- Takes the drive from a small DC motor to a face gear at right angles, slowing it 3:1.
- Distances run forward from the motor's front face and outward from its shaft axis.
- Shaft: steel, 2 mm, tip 8.5 mm forward. The last 5 mm is knurled, 2.12 mm over the ridges and 1.88 mm at the roots.
- Face gear: nylon, 24 teeth, module 0.6. Its teeth lie 6.55 to 7.55 mm forward; their tips are 1.95 mm from the shaft axis and the disc behind them 3.4 mm.
- On the opposite side, another gear's face passes 3.65 mm from the axis.
- The housing wall ends 1.4 mm forward.
- 5,500 rpm; about 0.002 N m at stall. Greased.
- Yearly need: 4,000.

A 3:1 step into 24 teeth gives eight. At module 0.6, eight unshifted teeth would have a root radius of 1.62 mm, leaving 0.66 mm round the bore. A +0.35 shift raises the root to 1.83 mm and the wall to 0.87 mm.

The tip radius is 3.15 mm. That puts the teeth 1.2 mm deep into the face gear, 0.25 mm clear of its disc, and 0.5 mm clear of the gear on the other side.

Tooth force at stall is only 0.002/0.0024 = 0.8 N, so wear at speed chooses the material: acetal against nylon. Moulding forms these small teeth directly.

The bore is 1.92 mm, so the knurl's ridges bite 0.1 mm per side and carry the torque without key or glue. A 0.2 mm lead-in starts the press. At 4.5 mm long, with its end flush with the shaft tip, the pinion covers the face-gear teeth with about 1 mm beyond them in front and 2.5 mm behind.

The model, in CadQuery:

```python
"""Motor pinion. z runs forward along the shaft from the pinion's rear end, which lies 4 mm forward of the motor's front face."""

from math import acos, cos, pi, radians, sin, tan
import cadquery as cq

PIN_PRESS = 1.92
CROWN_MODULE = 0.6
PRESSURE = radians(20)
BACKLASH = 0.12
MOTOR_TEETH = 8
MOTOR_SHIFT = 0.35
MOTOR_TIP_R = 3.15
PINION_L = 4.5


def polar(r, angle):
    return r * cos(angle), r * sin(angle)


def teeth(module, count, shift, toward, tip, thin=BACKLASH / 2):
    """An involute gear's outline, with a tooth toward the angle given."""
    pitch = module * count / 2
    base, root = pitch * cos(PRESSURE), pitch - module * (1.3 - shift)
    involute = lambda a: tan(a) - a
    half = lambda r: (pi / 2 + 2 * shift * tan(PRESSURE) - thin / module) / count + involute(PRESSURE) - involute(acos(min(1, base / r)))
    point = lambda r, side, k: polar(r, radians(toward) + k * 2 * pi / count + side * half(r))
    middle = (2 * base + tip) / 3
    outline = cq.Workplane("XY").moveTo(*point(root, -1, 0))
    for k in range(count):
        outline = (
            outline.lineTo(*point(base, -1, k))
            .threePointArc(point(middle, -1, k), point(tip, -1, k))
            .lineTo(*point(tip, 1, k))
            .threePointArc(point(middle, 1, k), point(base, 1, k))
            .lineTo(*point(root, 1, k))
        )
        if k < count - 1:
            outline = outline.lineTo(*point(root, -1, k + 1))
    return outline.close()


def bore(d, start, end, lead=0.2):
    """A through hole with a lead-in at its start."""
    return (
        cq.Workplane("XZ")
        .polyline([(0, start), (d / 2 + lead, start), (d / 2, start + lead), (d / 2, end), (0, end)])
        .close()
        .revolve(360, (0, 0), (0, 1))
    )


pinion = (
    teeth(CROWN_MODULE, MOTOR_TEETH, MOTOR_SHIFT, -90, tip=MOTOR_TIP_R)
    .extrude(PINION_L)
    .cut(bore(PIN_PRESS, 0, PINION_L))
)

result = pinion
```
